Please design the cover that closes the far side of the robot's turret over the end of the shoulder motor. Datum: the shoulder axis, X forward, Y up, in mm.

The cheek's flat rim, 6 wide, follows these arcs: R74 about (0, 0), R18 about (−92, −124), R16 about (21, −126), a hollow R60 about (97, −93), and a rear flank R225 about (115, −105). It has M4 tapped holes at (−35, −135), (35.3, −66.8), (66, 11.6), (−5.8, 66.7), (−83, −14) and (−103, −109). A gasket leaves 0.8 between the faces.

The motor's end stands 15 out of the rim's face. Leads up to 7 thick cross it, with their centres 23 out. They move as the arm swings and mustn't rub. The cover carries no load but knocks. It needs IP54, a smooth outside and room for a 50 × 15 name plate. We build 500 a year.

The leads reach 23 + 3.5 = 26.5 mm out of the rim's face, so the depth follows from them. The cover is 32.2 mm high with a 3.6 mm wall. Its inside lies 29.4 mm from the cheek with the gasket in, which leaves 2.9 mm over the leads.

The outline has a hollow flank and a domed shoulder, which suits sand casting in A356 at this volume. The shoulder curves inward all the way up, so the pattern draws without added draft. The rim is milled for the gasket, the screw seats are milled too, and the outside is painted.

The six M4 screws sit in open notches 8.5 mm wide, on seats 6 mm thick. Short screws then do, and a key reaches them from outside. The core leaves metal round each notch, so the inside stays closed. A flat field stands 1 mm proud for the name plate.

CAD program (build123d, mm):

```python
"""Far turret cover.

The origin lies on the turret's axis, level with the underside of the robot's base, so the shoulder axis (J2) stands at X = 35, Y = 355. X points forward and Y up, as in the brief. The rim lies on Z = 0, and the cover rises from it toward -Z, away from the cheek.
"""

import math
from collections import namedtuple
from build123d import *

J2_X, J2_Z = 35, 355
STOCK = 2  # on cast faces that are machined
LEAD = 0.5  # lead-in chamfer
DRILL_POINT = 0.3  # of its diameter
GASKET_GAP = 0.8
COVER_WALL, COVER_SEAT = 3.6, 6
PITCH = {2.5: 0.45, 3: 0.5, 4: 0.7, 5: 0.8, 6: 1, 8: 1, 10: 1, 12: 1, 16: 1.5, 20: 1.5, 25: 1.5, 36: 1.5, 40: 1.5}  # fine from M8 up
CLEAR = {2.5: 2.9, 3: 3.4, 4: 4.5, 5: 5.5, 6: 6.6, 12: 13.5}
PZ = (0, 0, 1)
Holes = namedtuple("Holes", "kind d depth way spots through flat", defaults=[False, False])  # spots are the mouths; way leads into the metal; flat where the floor has no room for a drill's point


def drilled(d, depth, way, spots, through=True):
    return Holes("drill", d, depth, way, spots, through)


def polar(r, angle, at=(0, 0)):
    return at[0] + r * math.cos(math.radians(angle)), at[1] + r * math.sin(math.radians(angle))


def on_z(z, points):
    return [(a, b, z) for a, b in points]


HEAD_R = 74
CHEEK_OUT = 88
TURRET_W = 109
FAR_W = 121  # the far cover is deeper: under it the harness crosses the end of the J2 motor, and so never winds round it
CHEEK = [(-57, 231, 18), (56, 229, 16), (132, 262, -60), (J2_X, J2_Z, HEAD_R), (150, 250, 225)]
CHEEK_TOP = [(-38, 244, 14), (38, 242, 12), (132, 262, -82), (J2_X, J2_Z, 52), (150, 250, 200)]
CHEEK_SCREWS = [(0, 220), polar(67, 157, CHEEK[2]), polar(67, 10, (J2_X, J2_Z)), polar(67, 95, (J2_X, J2_Z)), (-48, 341), (-68, 246)]
CHEEK_NOTCHES = [-90, -23, 10, 95, 155, 180]  # the way each screw's notch opens
CHEEK_PLAQUE = (J2_X + 2, J2_Z + 3, 56, 20)


def band(discs, inset=0, z=0):
    """The outline of a band laid anticlockwise round discs; a negative radius is a hollow."""
    discs = [(Vector(x, y, z), r - inset) for x, y, r in discs]
    turns = [math.atan2((b - a).Y, (b - a).X) - math.acos((r - s) / (b - a).length) for (a, r), (b, s) in zip(discs, discs[1:] + discs[:1])]
    edges = []
    for k, (centre, r) in enumerate(discs):
        start, (after, s) = turns[k - 1], discs[(k + 1) % len(discs)]
        sweep = (turns[k] - start) % math.tau - (r < 0) * math.tau
        ways = [Vector(math.cos(start + f * sweep), math.sin(start + f * sweep)) for f in (0, 0.5, 1)]
        edges += [Edge.make_three_point_arc(*(centre + w * r for w in ways)), Edge.make_line(centre + ways[2] * r, after + ways[2] * s)]
    return Wire(edges)


def oblong(x, y, length, width, r=6):
    return [(x + a * (length / 2 - r), y + b * (width / 2 - r), r) for a, b in ((1, -1), (1, 1), (-1, 1), (-1, -1))]


def slab(discs, *levels):
    """A solid through one outline at levels (z, inset)."""
    return Solid.make_loft([band(discs, inset, z) for z, inset in levels], ruled=True)


def drafted(discs, z0, z1, inset=0, draft=1.5):
    """A solid that narrows from z0 to z1."""
    return slab(discs, (z0, inset), (z1, inset + abs(z1 - z0) * math.tan(math.radians(draft))))


def turned(profile):
    """A solid of revolution about Z through corners (r, z)."""
    return Solid.revolve(Face(Wire.make_polygon([(r, 0, z) for r, z in profile])), 360, Axis.Z)


def post(at, r, z0, z1, draft=2):
    """A round boss or core that narrows from z0 to z1."""
    return Pos(*at) * turned([(0, z0), (r, z0), (r - abs(z1 - z0) * math.tan(math.radians(draft)), z1), (0, z1)])


def remove(*solids):
    add(list(solids), mode=Mode.SUBTRACT)


def full_depth(holes):
    """How deep the full size goes: a through hole runs out past the wall."""
    return holes.depth + holes.through * {"tap": 2 * PITCH.get(holes.d, 0), "drill": 0.5, "ream": 1}.get(holes.kind, 0)


def pilot_depth(holes):
    """How deep the drill goes under a tap or a reamer."""
    return full_depth(holes) + (2 * PITCH[holes.d] if holes.kind == "tap" else 1)


def pilot_size(holes):
    return holes.d - PITCH[holes.d] if holes.kind == "tap" else round(holes.d - (0.2 if holes.d < 13 else 0.5), 1)


def drill(*groups):
    """Cuts groups of holes into the piece being built."""
    for holes in groups:
        r, deep = holes.d / 2, full_depth(holes)
        profile = [(0, 0), (r + LEAD, 0), (r, LEAD)] if holes.kind == "bore" else [(0, 0), (r, 0)]
        profile += [(r, deep)]
        if holes.kind in ("tap", "ream"):
            profile += [(pilot_size(holes) / 2, deep), (pilot_size(holes) / 2, pilot_depth(holes))]
        tool = turned([*profile, (0, profile[-1][1] + DRILL_POINT * holes.d * (holes.kind == "mark"))])
        remove(*(Plane(spot, z_dir=holes.way).location * tool for spot in holes.spots))


SHOULDER = Bezier((0, 0), (0.62, 0.035), (0.88, 0.3), (1, 1))  # a cover's flank: share of its height, share of its way in


def crowned(rim, top, height, inset=0, wall=0):
    """A cover's body from its rim, with stock under it, to its flat top; with a wall, the room in it."""
    low, wires = -STOCK - 0.3 * wall, []
    for h, f, _ in (SHOULDER @ (k / 5) for k in range(6)):
        discs = [[u + (v - u) * f for u, v in zip(a, b)] for a, b in zip(rim, top)]
        wires.append(band(discs, inset + wall * (1 - 0.6 * f), low + h * (height - wall - low)))
    return Solid.make_loft(wires)


def notch_width(m):
    return {3: 8.2, 4: 8.5}[m]


def notches(screws, ways, m, z):
    """Open seats for a cover's screws."""
    return [slab([(*p, notch_width(m) / 2), (*polar(14, way, p), notch_width(m) / 2)], (z, 0), (z + 40, 0)) for p, way in zip(screws, ways)]


Cover = namedtuple("Cover", "rim top height inset screws ways m plaque reliefs", defaults=[()])
TURRET_COVER = Cover(CHEEK, CHEEK_TOP, TURRET_W - CHEEK_OUT - GASKET_GAP, 1, CHEEK_SCREWS, CHEEK_NOTCHES, 4, CHEEK_PLAQUE)
FAR_COVER = TURRET_COVER._replace(height=FAR_W - CHEEK_OUT - GASKET_GAP)


def cover_holes(c):
    return drilled(CLEAR[c.m], COVER_SEAT, PZ, on_z(0, c.screws))


def cover_skin(c):
    with BuildPart() as skin:
        add(crowned(c.rim, c.top, c.height, c.inset))
        add(slab(oblong(*c.plaque, 5), (c.height - 1, 0), (c.height + 1, 1.2)))  # the field for the name plate
    return skin.part


def cover_core(c, prints=15):
    with BuildPart() as core:
        add(crowned(c.rim, c.top, c.height, c.inset, COVER_WALL))
        add(drafted(c.rim, -STOCK - 0.5, -STOCK - prints, c.inset + COVER_WALL + 1, 3))
        remove(*(post(p, notch_width(c.m) / 2 + 3.8, c.height, -STOCK - prints - 1) for p in c.screws))
    return core.part


def cover(c):
    with BuildPart() as shell:
        add(cover_skin(c))
        remove(cover_core(c))
        split(bisect_by=Plane.XY)
        remove(*notches(c.screws, c.ways, c.m, COVER_SEAT), *(post((0, 0), d / 2, -1, depth, 0) for d, depth in c.reliefs))
        drill(cover_holes(c))
    return shell.part


with BuildPart() as shell:
    add(cover(FAR_COVER).mirror(Plane.XY))

result = shell.part
```
